- Closes the end of a floor track between its two side beams, and holds the cover's end plate and the cable connector. 60 a year, the same at both ends.
- Datum: centre of the opening. The beams' inner faces stand at ±100 mm. They are 200 mm high with 10 mm corner radii, in weldable steel.
- End plate, 12 mm thick, on the outside: four M10 x 25 screws on 170 x 110 mm.
- Connector, centred on the outer face: body 80 x 32 mm passing inward, flange 4 mm thick, four M4 x 12 screws on 103 x 32 mm.
- Earth lug on the inner face: M5 x 10 screw, 70 mm above centre.
- It carries only the pull of the folding cover and of the plug. Dry indoor hall.

A flat plate does everything asked here, so it is cut from S235 and welded between the beams. No bend or machined face is needed.

It is 200 mm wide to fill the opening. Its height is 180 mm, because the beams' walls are flat only over 200 - 2 x 10 mm, and the welds should lie on that flat.

The thickness is 12 mm so that every screw finds its thread in the plate itself. An M10 x 25 has 13 mm left after the end plate and fills all 12 mm. The M4 screws reach 8 mm deep. No loose nuts have to be held inside the track.

The connector's opening is 86 x 35 mm, which leaves 3 mm beside the body and 1.5 mm above and below it. The earth thread lies 20 mm from the top edge, clear of the opening.

CAD program (CadQuery, mm):

```python
"""Bulkhead."""

import cadquery as cq

BEAM_W = 100
GAUGE = 300
TROUGH = GAUGE - BEAM_W
END_T = 12
BULKHEAD_H = 180
END_HOLES = (170, 110)
SOCKET_CUT = (86, 35)
SOCKET_HOLES = (103, 32)
TRACK_EARTH = (0, 70)


socket_cut = (
    cq.Workplane("XY")
    .rect(*SOCKET_CUT)
    .extrude(END_T)
    .edges("|Z")
    .fillet(3)
)

bulkhead = (
    cq.Workplane("XY")
    .rect(TROUGH, BULKHEAD_H)
    .extrude(END_T)
    .cut(socket_cut)
)


def pierce(body, points, d):
    """Round holes through the bulkhead."""
    tools = cq.Workplane("XY").pushPoints(points).circle(d / 2).extrude(END_T)
    return body.cut(tools)


def grid(dx, dy, x=0, y=0):
    """The four corners of a hole pattern."""
    return [(x + i * dx / 2, y + j * dy / 2) for i in (-1, 1) for j in (-1, 1)]


bulkhead = pierce(bulkhead, grid(*END_HOLES), 10)
bulkhead = pierce(bulkhead, grid(*SOCKET_HOLES), 4)
bulkhead = pierce(bulkhead, [TRACK_EARTH], 5)

result = bulkhead
```
